Four of these support a hi-fi amplifier on a shelf, so we need 12,000 a year. The foot sits flat against the underside of a 1.2 mm steel floor, which has an M4 thread on the foot's axis. An M4 × 6 screw, head Ø8 × 3.1, enters from below.

A self-adhesive rubber ring, Ø25 outside, Ø10 inside and 3 mm thick, goes underneath. The floor must end up 11 mm above the shelf so that cooling air can get in. Keep within Ø50.

On an uneven shelf one foot may carry 100 N. The front feet are seen below the front panel and should look like bright metal. Normal room conditions apply.

With 3 mm taken by the rubber, the foot is 8 mm high. Only its look has to be metal, and 12,000 a year suits a mould, so it is ABS, moulded and then plated.

It is Ø44 and hollow from the top, where the floor hides the opening. Rim, hub and bottom are all about 2 mm thick, so they cool evenly. Six 1 mm ribs join hub and rim; being thinner, they leave less of a sink mark on the visible side.

The hub stands above the rubber ring and carries the load straight up. Alone it has about 74 mm², so 100 N gives 1.4 MPa. A Ø10 well takes the screw's head and leaves a 2 mm seat, which lets the screw reach 4 mm beyond the foot. Outer wall and pockets have 1° of draft, the well has 1.3°, and the bottom edge is rounded by 0.5 mm.

CAD program (FreeCAD, mm):

```python
"""Foot."""

import math

import FreeCAD as App
import Part
from FreeCAD import Vector

FOOT_D = 44
FOOT_H = 8
FOOT_WALL = 2
FOOT_WELL = 10
FOOT_RIB = 1
DRAFT = 1
M4_CLEAR = 4.5

ORIGIN, Z = Vector(0, 0, 0), Vector(0, 0, 1)


def polar(radius, angle, z=0):
    a = math.radians(angle)
    return Vector(radius * math.cos(a), radius * math.sin(a), z)


def edges_at(shape, z):
    return [e for e in shape.Edges if abs(e.CenterOfMass.z - z) < 0.01]


def longest(edges):
    return max(edges, key=lambda e: e.Length)


r, well, w, h = FOOT_D / 2, FOOT_WELL / 2, FOOT_WALL, FOOT_H
lean = FOOT_H * math.tan(math.radians(DRAFT))
profile = [(well, 0), (r - lean, 0), (r, h), (M4_CLEAR / 2, h), (M4_CLEAR / 2, h - w), (well - lean, h - w)]
section = Part.Face(Part.makePolygon([Vector(x, 0, z) for x, z in profile + profile[:1]]))
foot = section.revolve(ORIGIN, Z, 360)
foot = foot.makeFillet(0.5, [longest(edges_at(foot, 0))])

# cored out between six ribs
corner = 0.7
floor_corner = corner - (h - w) * math.tan(math.radians(DRAFT))
r_out = r - w - corner
r_in = well + w - lean + corner
a_out = math.degrees(math.asin((FOOT_RIB / 2 + corner) / r_out))
a_in = math.degrees(math.asin((FOOT_RIB / 2 + corner) / r_in))

# centres of the rounded corners, counterclockwise
c1 = polar(r_out, a_out)
c2 = polar(r_out, 60 - a_out)
c3 = polar(r_in, 60 - a_in)
c4 = polar(r_in, a_in)


def slant(centre, angle):
    """Drafted line down the pocket wall, on the given side of a corner."""
    return Part.makeLine(centre + polar(corner, angle, h), centre + polar(floor_corner, angle, w))


walls = [
    slant(c1, -90).revolve(c1, Z, 90 + a_out),
    slant(c1, a_out).revolve(ORIGIN, Z, 60 - 2 * a_out),
    slant(c2, 60 - a_out).revolve(c2, Z, 90 + a_out),
    slant(c2, 150).extrude(c3 - c2),
    slant(c3, 150).revolve(c3, Z, 90 - a_in),
    slant(c4, 180 + a_in).revolve(ORIGIN, Z, 60 - 2 * a_in),
    slant(c4, 180 + a_in).revolve(c4, Z, 90 - a_in),
    slant(c4, 270).extrude(c1 - c4),
]
caps = []
for z in (w, h):
    rim = [e for wall in walls for e in edges_at(wall, z)]
    caps.append(Part.Face(Part.Wire(Part.sortEdges(rim)[0])))
shell = Part.makeShell(walls + caps)
shell.sewShape()
pocket = Part.makeSolid(shell)

foot = foot.cut([pocket.rotated(ORIGIN, Z, 60 * i) for i in range(6)])
foot = foot.makeFillet(w / 4, edges_at(foot, w))
foot = foot.makeFillet(w / 4, [longest(edges_at(foot, h - w))])

result = foot
Part.show(result)
```
